- A pin that joins one thin lead to the socket of an M23 plug.
- Datum: back face of the plastic insert; the plug side is forward.
- Insert: PBT with 30% glass, hole 1.45 mm, 4 mm long. The pin is pushed in from behind and must stop there by itself.
- Plug socket: for a 1 mm pin whose tip stands 12.8 mm forward of the datum.
- Behind: an AWG28 lead is soldered on before fitting. Tails may reach 5 mm back. The nearest neighbour is 3.7 mm away, centre to centre, and a plastic wall begins 1 mm outside the pin's axis.
- Current up to 0.31 A at 24 V, and signals of a few volts that must not suffer from tarnish.
- 140,000 a year, 14 to each motor.

At 140,000 a year a pin with one collar is a header's job: wire goes in and almost no scrap comes out. C260 brass upsets well and conducts. Gold plating keeps the small signals free of tarnish.

The front is a 1 mm pin with a tapered tip. Inside the insert it thickens to 1.5 mm, which presses into the 1.45 mm hole. The step from 1 to 1.5 mm is a short cone that leads it in. A plain thick part would stretch the hole by 0.05 / 1.45 = 3.4%, where glass-filled PBT breaks at about 2.5%. So the 3.5 mm in front of the collar has a straight knurl of 20 grooves, rolled on after heading, 1.5 mm over its crests and 1.4 mm at their roots, which bites into the plastic instead. It fills as much of the hole as a plain 1.46 mm pin, which would stretch it by 0.01 / 1.45 = 0.7%. The grooves run out through the cone, so that no full 1.5 mm rim enters the hole ahead of them. A collar, 1.8 mm wide and 0.8 mm thick, stops the pin at the insert's back. It leaves 1.9 mm to the next collar and clears the plastic wall by 0.1 mm, where a 2 mm collar would touch it, with nothing left for tolerances. It still overlaps the edge of the hole by 0.175 mm all round.

The tail ends 3.5 mm behind the datum in a solder cup, 0.7 mm wide and 2 mm deep. It takes the strands of an AWG28 lead and keeps a 0.4 mm wall. A deeper cup would be harder to punch at this width.

The part in FreeCAD (millimetres):

```python
"""Thin contact."""

import FreeCAD as App
import Part
from FreeCAD import Vector

INSERT_BACK, INSERT_FLOOR, PIN_TIP, PIN_COLLAR, PIN_TAIL, CUP_DEPTH = 1.5, 5.5, 14.3, 0.8, 3.5, 2  # the first three are measured forward from a plane 1.5 behind the datum, the rest are the pin's own lengths
THIN_PIN = (1, 1.8, 1.5, 0.7)
KNURL_ROOT, KNURL_GROOVES = 1.4, 20  # its crests are the shank's own 1.5


def spun(outline):
    """An outline of (radius, z) turned about z."""
    points = [Vector(r, 0, z) for r, z in outline]
    face = Part.Face(Part.makePolygon(points + points[:1]))
    return face.revolve(Vector(0, 0, 0), Vector(0, 0, 1), 360)


def pin_outline(d, collar, shank, z):
    tip, floor = PIN_TIP - z, INSERT_FLOOR - z
    return [(d / 5, tip), (d / 2, tip - d / 2), (d / 2, floor), (shank / 2, floor - 0.5), (shank / 2, 0),
            (collar / 2, 0), (collar / 2, -PIN_COLLAR), (shank / 2, -PIN_COLLAR), (shank / 2, -PIN_TAIL)]


def knurl_groove(shank, root, length, angle):
    """What one V-groove of the knurl takes off the shank, from the collar forward."""
    deep = 0.55 * (shank - root)  # a tenth over the groove's depth, to come out of the shank
    turn = App.Rotation(Vector(0, 0, 1), angle)
    points = [turn.multVec(Vector(root / 2 + x, y, 0)) for x, y in ((0, 0), (deep, 2 * deep), (deep, -2 * deep))]
    return Part.Face(Part.makePolygon(points + points[:1])).extrude(Vector(0, 0, length))


THIN_OUTLINE = pin_outline(*THIN_PIN[:3], INSERT_BACK)
outline = THIN_OUTLINE
cup = THIN_PIN[3]
cup_floor = CUP_DEPTH - PIN_TAIL

result = spun([(0, outline[0][1]), *outline,
               (cup / 2, -PIN_TAIL), (cup / 2, cup_floor), (0, cup_floor)])
grooves = [knurl_groove(THIN_PIN[2], KNURL_ROOT, INSERT_FLOOR - INSERT_BACK, 360 / KNURL_GROOVES * (k + 0.5))
           for k in range(KNURL_GROOVES)]  # long enough to run out through the cone
result = result.cut(Part.makeCompound(grooves)).Solids[0]
Part.show(result)
```
